- This floor closes the underside of a stringer's switchgear cabinet and holds the catches of its doors.
- Datum: the bay's middle, and the top of the floor rails on which it lies.
- Long rails: inner faces 1,790 mm apart, outer faces 1,910 mm. Corner posts leave 2,300 mm between them lengthwise.
- Two 60 mm cross rails support it at -660 and +140 mm along the bay.
- Two switchgear plates of about 35 kg stand on it over these rails. Their M8 screws pass through to the rails, 618 mm either side of the middle.
- A cable duct crosses at -260 mm, held by two 5 mm rivets 450 mm either side of the middle.
- On both long sides, door catches are needed at -265 and +709 mm, level with the rails' outer faces. Each has two 12 mm magnets, 30 mm apart and 20 mm up, and goes in from behind.
- Door switch cables run along both sides.
- 100 a year.

Most of this floor only has to close the cabinet, because the heavy plates stand over cross rails. A flat 2 mm DC01 sheet of 2,296 x 1,890 mm does that. It clears the posts by 2 mm at each end and lies 50 mm wide on each long rail.

The four door catches need something upright to sit in. I fold a tab 56 mm wide and 32 mm high out of the sheet at each place. Its two 12 mm holes take the magnets, and the catch snaps in from behind. Separate brackets would have to be made, placed and welded.

Clearance holes of 9 mm let the plates' screws through to the rails, so each screw clamps plate and floor together. Two 5 mm holes take the duct's rivets, and pairs of 4 mm holes take cable ties.

All holes are laser-cut with the outline. The tabs are then folded, and the floor is welded in and powder-coated with the frame.

Without these holes the floor can't take the catches, the plates' screws, the duct's rivets or the ties. It has 34, measured from the datum:
- 12 mm: two in each tab, 15 mm either side of the tab's middle and 20 mm up.
- 9 mm: four, at -660 and +140 mm, 618 mm either side of the middle.
- 5 mm: two, at -260 mm, 450 mm either side of the middle.
- 4 mm: ten pairs, at -852, -481, -49, +493 and +925 mm, with the holes of each pair 862 and 878 mm from the middle, on both sides.

The model, in OpenSCAD:

```openscad
// Solder floor, with the holes for what it carries.

$fn = 96;

HALF_WIDTH = 975;
SKIN_DEPTH = 20;
FLOOR_T = 2;
BAY = [1200, 3620];  // the frame along x
TUBE = 60;
FRAME_Y = HALF_WIDTH - SKIN_DEPTH;
LOWER_DOORS = [[1260, 3030, 2],   // wide cabinet door: x0, x1, leaves
               [3090, 3535, 1]];  // narrow cabinet door
STOP_TAB = 56;
STOP_TAB_H = 32;

// Holes: x from the bay's middle, y to both sides of it
MAGNET_D = 12;
MAGNET_X = 15;  // either side of a tab's middle
CATCH_Z = 20;
PLATE_SCREW_D = 9;
PLATE_SCREW_X = [-660, 140];  // over the cross rails
PLATE_SCREW_Y = 618;
RIVET_D = 5;
RIVET_X = -260;
RIVET_Y = 450;
TIE_HOLE = 4;
TIE_X = [-852, -481, -49, 493, 925];
TIE_Y = [862, 878];  // a tie goes down on both sides of its cable

function middle(span) = (span[0] + span[1]) / 2;
function extent(span) = span[1] - span[0];

// Behind the free edges of an opening's doors.
function door_stop_x(x0, x1, leaves) = leaves == 2 ? (x0 + x1) / 2 : x0 + STOP_TAB / 2 + 1;

function arc(centre, r, from, to, steps = $fn / 4) =
    [for (i = [0:steps]) let (a = from + (to - from) * i / steps) centre + r * [cos(a), sin(a)]];

// A strip along x that folds up in a square bend of inside radius t.
// The sharp outside corner is at the origin.
module flange(run, width, height, t) {
    outer = 2 * t;
    centre = [-outer, outer];
    rotate([90, 0, 0])
        linear_extrude(width, center = true)
            polygon(concat(
                [[-run, 0]],
                arc(centre, outer, -90, 0),
                [[0, height], [-t, height]],
                arc(centre, outer - t, 0, -90),
                [[-run, t]]));
}

// Holes down through the sheet, on both sides of the middle.
module floor_holes(d, along, out) {
    for (x = along, y = out, s = [1, -1])
        translate([x, s * y, -1])
            cylinder(d = d, h = FLOOR_T + 2);
}

// Cabinet floor; its upturned tabs carry the door catches.
module floor_pan() {
    length = extent(BAY) - 2 * TUBE - 4;
    width = 2 * (FRAME_Y - 10);
    difference() {
        translate([-length / 2, -width / 2, 0])
            cube([length, width, FLOOR_T]);
        floor_holes(PLATE_SCREW_D, PLATE_SCREW_X, [PLATE_SCREW_Y]);
        floor_holes(RIVET_D, [RIVET_X], [RIVET_Y]);
        floor_holes(TIE_HOLE, TIE_X, TIE_Y);
    }
    for (door = LOWER_DOORS, s = [1, -1])
        translate([door_stop_x(door[0], door[1], door[2]) - middle(BAY), s * FRAME_Y, 0])
            rotate(s * 90)
                difference() {
                    flange(2 * TUBE, STOP_TAB, STOP_TAB_H, FLOOR_T);
                    for (k = [1, -1])  // the catch's magnets
                        translate([-FLOOR_T - 1, k * MAGNET_X, CATCH_Z])
                            rotate([0, 90, 0])
                                cylinder(d = MAGNET_D, h = FLOOR_T + 2);
                }
}

floor_pan();
```
